This piece joins two underwater thruster ducts to their motor brackets and steadies them against a 100 N knock in salt water. Take x from the centre line, height from the foot, and depth backwards from the plane of the duct pads: the ducts have M3 threads at x ±37, heights 120 and 132; the brackets have level seats at height 49, with M3 threads 5 mm either side of x ±37 at depth 14.5. A 3 mm base plate lies behind the plane, open above height 48.7 from x 22 to 42 and −42 to −26; through it pass six M3 vehicle screws (x 0 and ±10.5, heights 7 and 38) and leads in a 36 × 21 mm window centred at height 24. Behind each duct a stay, a 13 mm deep channel of 1.5 mm sheet, fixes it to its bracket first, and the duct may stand 0.4 mm off; the vehicle also wants M3 threads at (±34, 65) and (±37, 108). We need 500 a year.

The duct pads and bracket seats lie at right angles, so one folded sheet can join them without extra joints. I use 3 mm 5052-H32, laser-cut, which bends safely at a 3 mm inside radius and resists salt water once anodised.

Two tabs fold back through the base's openings. Each starts narrow enough to pass, then steps outboard to an 18 mm wide end round its two screws. Slots 2.5 mm wide free the tabs from the centre strip, so the bends don't tear its edges.

The ducts are already fixed when this plate is tightened, so it must not pull them. Their screws and the tab screws get 4 mm holes, which allow 0.5 mm each way under washers.

Between tab and duct each leg narrows to about 10 mm, which saves metal but weakens it. A 100 N knock on one duct, square to the sheet at height 126, acts 43 mm above this waist: 4300 N mm over 15.3 mm³ is 281 MPa, and 5052-H32 yields near 190 MPa. The left tab fares worse: it is 15 mm wide at its bend and lies 75.5 mm below the knock, so 7550 N mm over 22.5 mm³ is 336 MPa. So the plate can't take that knock alone; the stays are far stiffer that way and must be in place to take most of it. The strips beside the lead window are narrower still, 6 mm on the left and 2 mm on the right, with 1.7 mm left at the right-hand slot. They hold the tail; the tabs are there to carry the load into the brackets. A 3 mm bridge joins the two ears at the top. The four vehicle threads are tapped straight into the sheet.

The model, in CadQuery:

```python
"""Tie plate. Carries both ducts. Its tail lies on the base, and a tab at each foot bends back onto a motor bracket.
Height runs along y; the duct pads' plane is z = 0, and depth backwards runs along -z."""

import cadquery as cq

AXIS_X = 37
AXES = (-AXIS_X, AXIS_X)
PAD_REACH = 38.5  # thrust axis to the duct's pads, on which tie plate and stay lie
M3 = 3
M3_SETTING = 4  # under a washer: the tie plate follows the ducts where their stays have put them
SHEET, BEND_R = 3, 3
BEND_AT = 55  # the tabs start to bend back here
TAB_UNDER = BEND_AT - BEND_R - SHEET
TAB_SCREW_X, TAB_SCREW_Y = 5, 24  # from the thrust axis
TAB_HALF, TAB_END_Y, TAB_CORNER = 9, 19.5, 2
TAB_OUTER, TAB_FLARE = 41.5, (5, 8.5)  # the tie plate's tabs step outboard between these distances from the bend
RELIEF, RELIEF_PAST = 2.5, 1.5  # slot between tab and strip
STRIP_LEFT, STRIP_RIGHT = -24, 20
FRAME_TOP, FOOT_X = 137, 44
TIE_SIDE = [(FOOT_X, BEND_AT, 1.5), (FOOT_X, 67, 7), (28, 85, 19.5), (61.5, 112, 32), (55, FRAME_TOP, 4)]
WINDOW_X, WINDOW_R = 18, 6
BAR_TOP, BAR_HOLE_PITCH, BAR_HOLE_D, BAR_HOLES_AT = 41.5, 10.5, 3.2, (7, 38)
BRIDGE = 3
TIE_OPENING = [(WINDOW_X, BAR_TOP, 5), (18.5, 62.5, 6), (26.5, 67, 5), (26.5, 106, 5), (18.5, 110, 4), (18.5, FRAME_TOP - BRIDGE, 6)]
CABLE_WINDOW_AT, CABLE_WINDOW_H = 24, 21
DUCT_SCREWS_AT = (120, 132)
TIE_TAPPED = [(34, 65), (AXIS_X, 108)]  # M3, for the vehicle's own fittings


def mirrored(corners):
    return [(-x, y, r) for x, y, r in reversed(corners)]


def outline(corners):
    """A sketch through corners (x, y, radius)."""
    sketch = cq.Sketch().polygon([corner[:2] for corner in corners + corners[:1]])
    for x, y, radius in corners:
        if radius:
            sketch = sketch.reset().vertices(cq.selectors.NearestToPointSelector((x, y, 0))).fillet(radius)
    return sketch.reset()


BAR_HOLES = [(k * BAR_HOLE_PITCH, height) for height in BAR_HOLES_AT for k in (-1, 0, 1)]
TIE_TAPPED_HOLES = [(side * x, height) for x, height in TIE_TAPPED for side in (-1, 1)]
TAB_L, TAB_HOLE_AT = PAD_REACH - BEND_R - TAB_END_Y, PAD_REACH - BEND_R - TAB_SCREW_Y  # from the end of the bend
TIE_TABS = [(-TAB_OUTER, STRIP_LEFT - RELIEF), (STRIP_RIGHT + RELIEF, TAB_OUTER)]


def tab_end(x0, x1, axis):
    """The flat end of a tab that is x0 to x1 wide at its bend; local y runs from the end of the bend."""
    near, far = TAB_FLARE
    return (
        cq.Workplane(cq.Plane((0, TAB_UNDER, -BEND_R), (1, 0, 0), (0, 1, 0)))
        .placeSketch(outline([(x0, 0, 0), (x1, 0, 0), (x1, near, 0), (axis + TAB_HALF, far, 0), (axis + TAB_HALF, TAB_L, TAB_CORNER),
                              (axis - TAB_HALF, TAB_L, TAB_CORNER), (axis - TAB_HALF, far, 0), (x0, near, 0)]))
        .extrude(SHEET)
        .pushPoints([(axis - TAB_SCREW_X, TAB_HOLE_AT), (axis + TAB_SCREW_X, TAB_HOLE_AT)])
        .circle(M3_SETTING / 2)
        .cutBlind(SHEET)
    )


def bent_tab(x0, x1, axis):
    """A tab with its bend, folded toward -z from a sheet that lies on z = 0."""
    bend = (
        cq.Workplane("XZ", origin=(0, BEND_AT, 0))
        .moveTo((x0 + x1) / 2, SHEET / 2)
        .rect(x1 - x0, SHEET)
        .revolve(90, (0, -BEND_R), (1, -BEND_R))
    )
    return bend.union(tab_end(x0, x1, axis))


opening = cq.Workplane("XY").placeSketch(outline(TIE_OPENING + mirrored(TIE_OPENING))).extrude(SHEET)
cable_window = (
    cq.Workplane("XY")
    .center(0, CABLE_WINDOW_AT)
    .rect(2 * WINDOW_X, CABLE_WINDOW_H)
    .extrude(SHEET)
    .edges("|Z")
    .fillet(WINDOW_R)
)

plate = (
    cq.Workplane("XY")
    .placeSketch(outline([(STRIP_RIGHT, 0, 0), (STRIP_RIGHT, BEND_AT, 0), *TIE_SIDE, *mirrored(TIE_SIDE), (STRIP_LEFT, BEND_AT, 0), (STRIP_LEFT, 0, 0)]))
    .extrude(SHEET)
    .pushPoints([(STRIP_LEFT - RELIEF / 2, BEND_AT), (STRIP_RIGHT + RELIEF / 2, BEND_AT)])
    .slot2D(2 * RELIEF_PAST, RELIEF, 90)
    .cutBlind(SHEET)
    .cut(opening)
    .cut(cable_window)
    .pushPoints(BAR_HOLES)
    .circle(BAR_HOLE_D / 2)
    .cutBlind(SHEET)
    .pushPoints([(x, height) for x in AXES for height in DUCT_SCREWS_AT])
    .circle(M3_SETTING / 2)
    .cutBlind(SHEET)
    .pushPoints(TIE_TAPPED_HOLES)
    .circle(M3 / 2)
    .cutBlind(SHEET)
)
for (x0, x1), axis in zip(TIE_TABS, AXES):
    plate = plate.union(bent_tab(x0, x1, axis))

result = plate
```
